Three wrist motors stick out of the back of a robot's elbow housing, and this hood must enclose them against splashes and swinging workpieces. Taking x along the forearm, y left and z up from the elbow axis, the housing's flat rim passes through (−173, 0, 47) and faces up and back at 45°; with u to the right and v up the slope from there, its M6 threads are at (−54,15), (62,15), (178,15), (168,96), (129,216), (129,338), (18,343), (−92,338), (−92,240), (−92,142) and (−54,66), under a 1 mm gasket. The motors lie along x, 88 mm square back to x = −60 and 56 mm round to −93, centred at (y, z) = (−64, 215), (−44, 121) and (30, 222), with cables behind them; the last one's power plug, 18 mm across, hangs beside its round end at (x, y) = (−72, 68), from z = 234 down; the yearly need is 1,500.

The rim is already sloped, so a fairly shallow hood is enough: it stands about 100 mm above the joint. I cast it in A356 with a 5 mm wall, rim down on a single core, and face the rim afterwards.

Five facets make the shell. The roof's inner face passes 10 mm over the highest motor. The back wall leans, so its inner face lies from about 10 mm behind the lowest motor's end to 22 mm behind the highest, which gives the cables room to turn. A slanted facet cuts off the corner between roof and back, where there is nothing to cover. The left wall is the tightest place, about 5 mm from the nearest motor and only 1.3 mm from the top of that motor's power plug. A core that shifts in the mould can use that up, so the flange's holes must be drilled with the casting located by this wall's inner face.

The flange widens towards the lower right to follow the eleven threads. It is 6 mm thick, and 12 mm spot faces take it down to 4.5 mm under the screw heads. At its lower left the flange's slanted edge runs just outside the shell's corner. With that edge 3 mm further in, the flange would still hold its threads, but the shell would overhang it by 2 mm and lock in the mould.

CAD program (FreeCAD, mm):

```python
"""Elbow hood."""

import math
import FreeCAD as App
import Part
from FreeCAD import Vector

DRAFT = 1
STOCK = 3
CLEARANCE = 6.6  # M6
GRIP = 4.5
COVER_WALL, COVER_STOCK = 5, 2
SPOT_FACE, SPOT_FACE_DEPTH = 12, 1.5  # under each screw's head on a cast cover
HOOD_RIM = App.Placement(Vector(-173, 0, 47), App.Rotation(Vector(0, -1, 0), Vector(1, 0, 1), Vector(-1, 0, 1), "ZXY"))  # on it u runs to the right and v up the slope
HOOD_FLANGE = [(-66, 4, 10), (188, 4, 10), (188, 78, 10), (137, 210, 20), (137, 352, 10), (-100, 352, 10), (-100, 110, 10), (-66, 78, 10)]  # the last two corners keep the slanted edge outside the shell, so that the casting draws
HOOD_SCREWS = [(-54, 15), (62, 15), (178, 15), (168, 96), (129, 216), (129, 338), (18, 343), (-92, 338), (-92, 240), (-92, 142), (-54, 66)]
HOOD_FACETS = [((0, 0, 281), (0, 0, 1)), ((-122, 0, 240), (-1, 0, -0.12)), ((-122, 0, 240), (-0.6, 0, 0.8)),
               ((0, 85, 220), (-0.02, 1, 0.02)), ((0, -122, 220), (-0.02, -1, 0.02))]


def grown(corners, by):
    """The outline moved outward all round."""
    out = []
    for a, b, c in zip(corners[-1:] + corners[:-1], corners, corners[1:] + corners[:1]):
        u = (Vector(*b[:2]) - Vector(*a[:2])).normalize()
        v = (Vector(*c[:2]) - Vector(*b[:2])).normalize()
        point = Vector(*b[:2]) + Vector(u.y + v.y, -u.x - v.x) * (by / (1 + u.dot(v)))
        out.append((point.x, point.y, b[2] + math.copysign(1, u.cross(v).z) * by))
    return out


def blends(corners, z):
    """Start, middle and end of the arc at each corner."""
    out = []
    for a, b, c in zip(corners[-1:] + corners[:-1], corners, corners[1:] + corners[:1]):
        corner, radius = Vector(b[0], b[1], z), b[2]
        u = (Vector(a[0], a[1], z) - corner).normalize()
        v = (Vector(c[0], c[1], z) - corner).normalize()
        half = math.acos(u.dot(v)) / 2
        run = radius / math.tan(half)
        middle = corner + (u + v).normalize() * (radius / math.sin(half) - radius)
        out.append((corner + u * run, middle, corner + v * run))
    return out


def sketch(corners, z):
    arcs, edges = blends(corners, z), []
    for (start, middle, end), (following, _, _) in zip(arcs, arcs[1:] + arcs[:1]):
        edges.append(Part.Arc(start, middle, end).toShape())
        edges.append(Part.LineSegment(end, following).toShape())
    return Part.Wire(edges)


def drafted(height):
    """How far a cast wall leans in over a height."""
    return abs(height) * math.tan(math.radians(DRAFT))


def faceted(inset, low, edge):
    """A body with flat facets, moved in by a wall and with rounded edges, then cut off at the low end."""
    body = Part.makeBox(1600, 1600, 800, Vector(-800, -800, low))
    to_rim = HOOD_RIM.inverse()
    for point, way in HOOD_FACETS:
        normal = to_rim.Rotation.multVec(Vector(*way)).normalize()
        origin = to_rim.multVec(Vector(*point)) - normal * inset
        outside = Part.makeBox(4000, 4000, 4000, Vector(-2000, -2000, 0))
        outside.Placement = App.Placement(origin, App.Rotation(Vector(0, 0, 1), normal))
        body = body.cut(outside)
    body = body.Solids[0]
    return body.makeFillet(edge, [e for e in body.Edges if e.CenterOfMass.z > low + 1e-4])


# a faceted hood on a flat flange, built with its joint face on z = 0
flange_top = GRIP + SPOT_FACE_DEPTH
flange = Part.makeLoft([sketch(grown(HOOD_FLANGE, -drafted(z + COVER_STOCK)), z) for z in (0, flange_top)], True, True)
body = flange.fuse(faceted(0, 1, 4)).removeSplitter()
room = faceted(COVER_WALL, -STOCK, 2)

cuts = []
for x, y in HOOD_SCREWS:
    # screw holes
    cuts.append(Part.makeCylinder(CLEARANCE / 2, GRIP + 1, Vector(x, y, 0)))
    # spot faces
    cuts.append(Part.makeCylinder(SPOT_FACE / 2, STOCK, Vector(x, y, GRIP)))

part = body.cut(room)
for cut in cuts:
    part = part.cut(cut)

result = part
Part.show(result)
```
